- Anchors a motor housing to the back of a training glove; the housing must come off by hand, without tools, when the glove is washed.
- Datum: the face on which the housing rests, under its middle; X toward the little finger, Y toward the fingertips, Z up.
- Housing floor: flat ABS, 2.2 mm thick, about 87 × 80 mm, ending near Y 40. Ahead of it four drive noses hang over the base at Z 2.2.
- Below: 1.5 mm cloth with its front edge at Y 57, and under that a strap that doesn't stretch, which reaches back 10 mm at the thumb's side and 25 mm at the other.
- Up to 4 mm is free between cloth and housing.
- Worst load: the finger arms lift the housing with 45 N at Y 55, plus 3.6 N m, nose up.
- Sweat, hand washing; 20,000 a year.

The load tips the housing up at the front, so the base must hold on to the strap there. I carry a 2.5 mm plate forward to Y 55 and sew it all round through 1.2 mm holes in a shallow groove. Two ribs under the noses stiffen the part ahead of the housing.

Six T-lugs hold the floor. The housing slides on sideways, roughly square to the arms' pull, so the lugs take most of that pull and the detent little. About the rear edge, two front lugs take (3,600 + 45 × 92) / 70 = 111 N. That is 28 N on each 2 mm overhang, or about 80 MPa if it bears at the tip. This calls for PA6-GF30; the roots may see more and need a test.

The two front lugs locate with 0.25 mm of play and the others have 0.5 mm. A spring tongue 14 mm long, with its barb 13 mm from the root, clicks home, bending into a hollow beneath it. Pins through the plate form the undersides of the lugs, so the mould opens straight.

The model, in CadQuery:

```python
"""Housing base. Its stitches lie in a groove round the rim. The housing slides on across the hand, square to the pull of the arms."""

import math
import cadquery as cq

DRAFT, LEAD_IN = 1, 0.3
CASE_BOTTOM = -12
STITCH_D = 1.2
PIVOT_Z = 14.2
TRAY_FLOOR = PIVOT_Z + CASE_BOTTOM
LUG_L, LUG_NECK, LUG_HEAD, LUG_T = 6, 2.4, 6.4, 0.85
LUG_PLAY = 0.25  # under every head
DETENT_L, DETENT_W, DETENT_T, DETENT_H, DETENT_SLIT = 13, 4.4, 1.5, 0.8, 0.8
DETENT_RAMPS = (30, 55)  # degrees, going on and coming off: about 10 and 28 N
BASE_T, BASE_R, BASE_PLAN = 2.5, 5, [(-20, -37), (25, -37), (45, 55), (-38.5, 55), (-43.7, 31), (-43.7, 19)]
BASE_LUGS = [(-15.5, 33), (4, 33.5), (-36.3, 25), (28, 26.5), (-13, -29), (7, -29)]
BASE_DETENT, BASE_RIBS, BASE_RIB_ENDS = (4, 0), (43.5, 47.5), (-35, 38)  # two ribs stiffen its front
STITCH_INSET, STITCH_PITCH = 2.4, 6
GROOVE_W, GROOVE_DEPTH = 1.8, 0.5
WINDOW_DRAFT = 0.6


def outline(points, r):
    """A polygon with rounded corners."""
    face = cq.Face.makeFromWires(cq.Wire.makePolygon([cq.Vector(x, y, 0) for x, y in points], close=True))
    return face.fillet2D(r, face.Vertices()).outerWire()


def panel(x0, x1, y0, y1, r):
    return (
        cq.Sketch()
        .push([((x0 + x1) / 2, (y0 + y1) / 2)])
        .rect(x1 - x0, y1 - y0)
        .reset()
        .vertices()
        .fillet(r)
    )


def rise(wire, z0, z1, lean=DRAFT):
    """Extrudes a wire from level z0 to z1, and drafts it so that it narrows on the way."""
    return (
        cq.Workplane("XY", origin=(0, 0, z0))
        .add(wire.moved(cq.Location((0, 0, z0))))
        .toPending()
        .extrude(z1 - z0, taper=lean)
    )


def lug_windows(lugs, depth):
    """The openings under the lugs' heads. They widen downwards."""
    height = LUG_T + LUG_PLAY + depth
    grow = height * math.tan(math.radians(WINDOW_DRAFT))
    inner, outer = LUG_NECK / 2, LUG_HEAD / 2 + 0.1
    return (
        cq.Workplane("XY", origin=(0, 0, -depth))
        .pushPoints([(x, y + way * (inner + outer) / 2) for x, y in lugs for way in (1, -1)])
        .rect(LUG_L + 0.1 + 2 * grow, outer - inner + 2 * grow)
        .extrude(height, taper=WINDOW_DRAFT)
    )


def lug_heads(lugs):
    return (
        cq.Workplane("XY")
        .pushPoints(lugs)
        .rect(LUG_L, LUG_HEAD)
        .extrude(2 * LUG_T + LUG_PLAY)
        .faces(">Z")
        .edges()
        .chamfer(LEAD_IN)
    )


def detent_barb():
    """Its section along the way of sliding, about the middle of its top."""
    on, off = (DETENT_H / math.tan(math.radians(angle)) for angle in DETENT_RAMPS)
    return [(-0.3 - on, 0), (0.3 + off, 0), (0.3, DETENT_H), (-0.3, DETENT_H)]


def detent_room(at, grow=0):
    """The tongue and the slit round it, in plan."""
    x, y = at
    half = DETENT_W / 2 + DETENT_SLIT + grow
    return panel(x - DETENT_L - grow, x + 1 + DETENT_SLIT + grow, y - half, y + half, 0.4 + grow)


def detent_hollow(at, depth):
    """The room under the tongue, into which it bends."""
    height = depth - DETENT_T
    grow = height * math.tan(math.radians(WINDOW_DRAFT))
    return (
        cq.Workplane("XY", origin=(0, 0, -depth))
        .placeSketch(detent_room(at, grow))
        .extrude(height, taper=WINDOW_DRAFT)
    )


def detent_slit(at):
    """Cuts a spring tongue free in the base."""
    tongue = (
        cq.Workplane("XY")
        .pushPoints([(at[0] - DETENT_L / 2, at[1])])
        .rect(DETENT_L + 2, DETENT_W)
        .extrude(-DETENT_T - 0.1)
    )
    return cq.Workplane("XY").placeSketch(detent_room(at)).extrude(-DETENT_T - 0.1).cut(tongue)


plan = outline(BASE_PLAN, BASE_R)


def inward(by):
    return plan.offset2D(-by)[0]


seam = inward(STITCH_INSET)
count = round(seam.Length() / STITCH_PITCH)
stitches = [seam.positionAt(k / count).toTuple()[:2] for k in range(count)]

# The groove narrows downwards on both sides
groove_lean = GROOVE_DEPTH * math.tan(math.radians(DRAFT))
groove = rise(inward(STITCH_INSET - GROOVE_W / 2), 0, -GROOVE_DEPTH).cut(
    rise(inward(STITCH_INSET + GROOVE_W / 2 - groove_lean), -GROOVE_DEPTH, 0)
)

base = rise(plan, -BASE_T, 0).cut(groove)
base = base.cut(cq.Workplane("XY").pushPoints(stitches).circle(STITCH_D / 2).extrude(-BASE_T))

for y in BASE_RIBS:
    rib = panel(*BASE_RIB_ENDS, y - 0.6, y + 0.6, 0.4)
    base = base.union(cq.Workplane("XY").placeSketch(rib).extrude(TRAY_FLOOR - LUG_PLAY, taper=DRAFT))

base = base.cut(detent_hollow(BASE_DETENT, BASE_T))
base = base.union(lug_heads(BASE_LUGS)).cut(lug_windows(BASE_LUGS, BASE_T))

# A spring tongue with a barb at its end
barb = (
    cq.Workplane("XZ", origin=(*BASE_DETENT, 0))
    .polyline(detent_barb())
    .close()
    .extrude(DETENT_W / 2, both=True)
)
base = base.cut(detent_slit(BASE_DETENT)).union(barb)

result = base
```
